Three times a turn, this wheel takes a 40.0 to 40.6 mm ball that has dropped beside it and pushes it down a chute, then holds the queue until the next. Heights are from the base's underside, plan positions from the wheel's axis: balls drop at (-15, -41), run at -74° with their centres at height 70, and must end at least 84 mm from the axis. The drive shaft has a hexagon 14 mm across flats from 75 to 95, with a set screw 1.5 mm proud of one flat at 83, and is 8 mm round above; a bush flange begins at 101.5. A rotor on the same shaft brings balls in bays at 69°, 189° and 309° from the set screw, and each ball falls 40° behind its bay. The pan has its floor at 71 and a radius of 67.1; on the floor, three screw heads stand up to 73.4, within 18.3 mm of the axis, and the gearmotor's boss, 12 mm across, up to 74. A rail lies over the wheel at 81.5. It turns anticlockwise at 23 rpm with up to 1.2 N m; 20,000 a year.

Balls slide along this part's flanks and rim, so it is moulded in acetal.

Three curved pockets, 41.2 mm wide, follow the rotor's bays by 40°. Each flank is a spiral that carries the ball's centre from 43.7 to about 86 mm radius while the ball keeps to the straight chute. Its path is drawn on to 89 mm, but the rim cuts the flank off before that. Between pockets the rim, at 66 mm, holds the queue at about 86 mm.

The body is 8 mm high, from 72 to 80. It meets the ball just above its middle and clears pan and rail. It is a shell with 2.2 mm walls, open below, with three ribs from hub to rim. Hub and ribs stop at 75, above the screw heads and the boss.

The hub's hexagon socket has a keyway for the set screw, so the wheel fits in only one position. Only the socket's top 2.8 mm grips, and the rest has draft. A collar rises to 0.6 mm under the bush's flange, which keeps the wheel on its shaft.

CAD program (build123d, mm):

```python
"""Feed wheel. A ball drops into each pocket, whose spiral flank pushes it straight down the chute; the rim between holds the queue."""

import math
from build123d import *

DRAFT = 1
RIB_DRAFT = 0.6
DROP_AT = (-15, -41)
POCKET_W, POCKET_CORNER, POCKET_LAG, FEED_WHEEL_R, FEED_WHEEL_Z, FEED_WHEEL_H, FEED_WHEEL_WALL = 41.2, 3.2, 40, 66, 72, 8, 2.2
CAM_PATH = [(math.hypot(*DROP_AT), 0), (65, -31), (89, -68)]  # radius and angle of a ball on the wheel, as it goes down the chute
SHAFT_D = 8
SHAFT_Z = 75
HUB_AF = 14
HUB_L = 20
BUSH_Z = 103
BUSH_FLANGE = (14, 1.5)
ARMS = (60, 180, 300)
BAY_ANGLE = 9
RIB = 1.6


def polar(r, angle, centre=(0, 0)):
    return (centre[0] + r * math.cos(math.radians(angle)), centre[1] + r * math.sin(math.radians(angle)))


def drafted(sketch, amount, taper, mode=Mode.ADD):
    """Extrudes a sketch, and drafts its sides about it: they lean in by taper, or out if that is negative."""
    with BuildPart() as p:
        for face in sketch.faces():
            way = face.normal_at() * math.copysign(1, amount)
            prism = extrude(face, amount=abs(amount), dir=way, mode=Mode.PRIVATE).solid()
            sides = [f for f in prism.faces() if abs(f.normal_at().dot(way)) < 0.5]
            add(prism.draft(sides, Plane(face.center(), z_dir=way), taper) if taper else prism)
    return add(p.part, mode=mode)


def posts(plane, spots, d, height, taper=RIB_DRAFT, mode=Mode.ADD):
    """Round posts on a plane, or cored holes if subtracted; they narrow by taper as they leave it."""
    with BuildSketch(plane) as s:
        with Locations(*spots):
            Circle(d / 2)
    return drafted(s.sketch, height, taper, mode)


def holes(plane, spots, d, depth, taper=0):
    return posts(plane, spots, d, depth, taper, Mode.SUBTRACT)


def seat(floor, depth):
    """A blind seat for a shaft, from the sketch of its floor outward: the last 2.8 mm grip, the rest has draft."""
    grip = math.copysign(2.8, depth)
    extrude(floor, amount=grip, mode=Mode.SUBTRACT)
    drafted(Pos(floor.face().normal_at() * grip) * floor, depth - grip, -RIB_DRAFT, Mode.SUBTRACT)


def level(z):
    return Plane.XY.offset(z)


def feed_wheel_body(inset):
    with BuildSketch() as pocket:
        with BuildLine(mode=Mode.PRIVATE):
            flank = ThreePointArc(*[polar(*spot) for spot in CAM_PATH])
        SlotArc(flank, POCKET_W + 2 * POCKET_CORNER)
    with BuildPart() as p:
        with BuildSketch(level(FEED_WHEEL_Z)) as s:
            Circle(FEED_WHEEL_R - POCKET_CORNER)
            for turn in ARMS:  # each pocket follows a bay of the rotor
                add(pocket.sketch, rotation=turn + BAY_ANGLE - POCKET_LAG, mode=Mode.SUBTRACT)
            offset(amount=POCKET_CORNER - inset)
        drafted(s.sketch, FEED_WHEEL_H - inset, DRAFT)
    return p.part


def hub_section(plane, grow):
    """The feed shaft's hexagon, and the keyway for its set screw, which clocks the wheel."""
    with BuildSketch(plane) as s:
        RegularPolygon(HUB_AF / 2 + grow, 6, major_radius=False, rotation=30)
        Rectangle(HUB_AF / 2 + 2 + grow, 4.4 + 2 * grow, align=(Align.MIN, Align.CENTER))
    return s.sketch


top, shoulder = FEED_WHEEL_Z + FEED_WHEEL_H, SHAFT_Z + HUB_L
with BuildPart() as ribs:
    with BuildSketch(level(top - 1)) as s:
        with PolarLocations(FEED_WHEEL_R / 2 + 4, len(ARMS), ARMS[0] + BAY_ANGLE - POCKET_LAG + 52):
            Rectangle(FEED_WHEEL_R - 8, RIB)
    drafted(s.sketch, SHAFT_Z - top + 1, RIB_DRAFT)
    add(feed_wheel_body(FEED_WHEEL_WALL / 2), mode=Mode.INTERSECT)
with BuildPart() as p:
    add(feed_wheel_body(0))
    add(feed_wheel_body(FEED_WHEEL_WALL), mode=Mode.SUBTRACT)
    add(ribs.part)
    for height in (SHAFT_Z, shoulder + FEED_WHEEL_WALL):
        drafted(hub_section(level(top - 1), FEED_WHEEL_WALL + 0.2), height - top + 1, RIB_DRAFT)
    posts(level(shoulder + 1), [(0, 0)], SHAFT_D + 4.6, BUSH_Z - BUSH_FLANGE[1] - 0.6 - shoulder - 1)
    seat(hub_section(level(shoulder), -0.02), -HUB_L)
    holes(level(shoulder), [(0, 0)], SHAFT_D + 0.3, BUSH_Z - shoulder, -RIB_DRAFT)

result = p.part
```
